An underwater vehicle of 29 kg stands on two runners, which must also help it float. Design the runner's main body; 240 are needed a year. Datum is the runner's axis at mid-length.

- Two 18 mm steel legs come down to it, 134 mm aft and 116 mm forward, leaning 20° from upright. They are cut to fit and welded.
- A thruster blows straight down beside it. An upright round liner of 86 mm outside diameter lets the jet past. The liner's axis lies 46 mm forward and 27.8 mm outboard, and it is welded in all round.
- A ballast bar, 38 mm in diameter and 140 mm long, lies inside, centred 135 mm aft. It is welded through the wall from inboard.
- Both ends get welded plugs. The inside must be airtight at 0.5 MPa outside, and one opening must serve to test all of it.
- Worst load: 870 N from a stone under one end.
- Fresh and sea water; length up to 500 mm.

A float that is also a beam calls for a closed tube. I take stock 42 × 1.5 mm tube in stainless steel 316, sawn to 420 mm; its 39 mm bore takes the 38 mm ballast bar. Less its saddle the tube weighs 0.56 kg and displaces 0.50 kg of fresh water. Sealed, it thus pulls down with 0.06 kg, where flooded it would pull with 0.49 kg: its air helps, but lifts nothing beyond the tube, and the hull must carry the rest and the ballast. Water pressure gives only 0.5 × 21/1.5 = 7 MPa. A stone under the forward end, 94 mm past the leg, gives 870 × 94 N mm on 1,866 mm³, or 44 MPa.

The liner's place is milled as a round saddle of 86.2 mm, 0.1 mm a side over the liner. It leaves 5.7 mm of the tube's width on the inboard side. Behind the liner a passage about 4 mm deep stays open, so both ends share their air.

One 10 mm hole faces inboard over the ballast. It vents the tube during welding, takes the leak test, and is closed last by the ballast's plug weld. The leak test cannot reach that last weld, so it is checked with dye penetrant.

The saddle is the weak section. The welded liner has to restore its strength, and that needs a load test.

CAD program (OpenSCAD, mm):

```openscad
// Skid. Along x, with +z outboard. Its two ends share their air behind the well.

$fn = 96;
eps = 0.1;

saddle_play = 0.2;
well_y = 102;
skid_d = 42;
skid_wall = 1.5;
skid_length = 420;
skid_x = -46;
skid_bore = skid_d - 2 * skid_wall;
skid_reach = 217;
leg_angle = 20;
// a well let into each skid, in line with the depth thruster's duct, gives its jet a free way down
skid_well_bore = 80;
skid_well_wall = 3;
skid_well_d = skid_well_bore + 2 * skid_well_wall;
skid_well_off = well_y - skid_reach * sin(leg_angle);
skid_spigot = 5;
ballast_length = 140;
plug_weld_d = 10;
// the ballast lies against the aft cap, to balance the camera head at the vehicle's bow
ballast_x = skid_x - skid_length / 2 + skid_spigot + ballast_length / 2;

// the hole vents the skid while it is welded and takes its leak test; the ballast's plug weld closes it last
skid_plug_at = [ballast_x - skid_x, 0, -skid_d / 2];
skid_well_at = [-skid_x, 0, skid_well_off];

module tube(outside, bore, length) {
    difference() {
        cylinder(d = outside, h = length, center = true);
        cylinder(d = bore, h = length + 2 * eps, center = true);
    }
}

module skid() {
    difference() {
        rotate([90, 0, 90])
            tube(skid_d, skid_bore, skid_length);
        translate(skid_plug_at)
            cylinder(d = plug_weld_d, h = 4 * skid_wall, center = true);
        translate(skid_well_at)
            rotate([90, 0, 0])
                cylinder(d = skid_well_d + saddle_play, h = 2 * skid_d, center = true);
    }
}

skid();
```
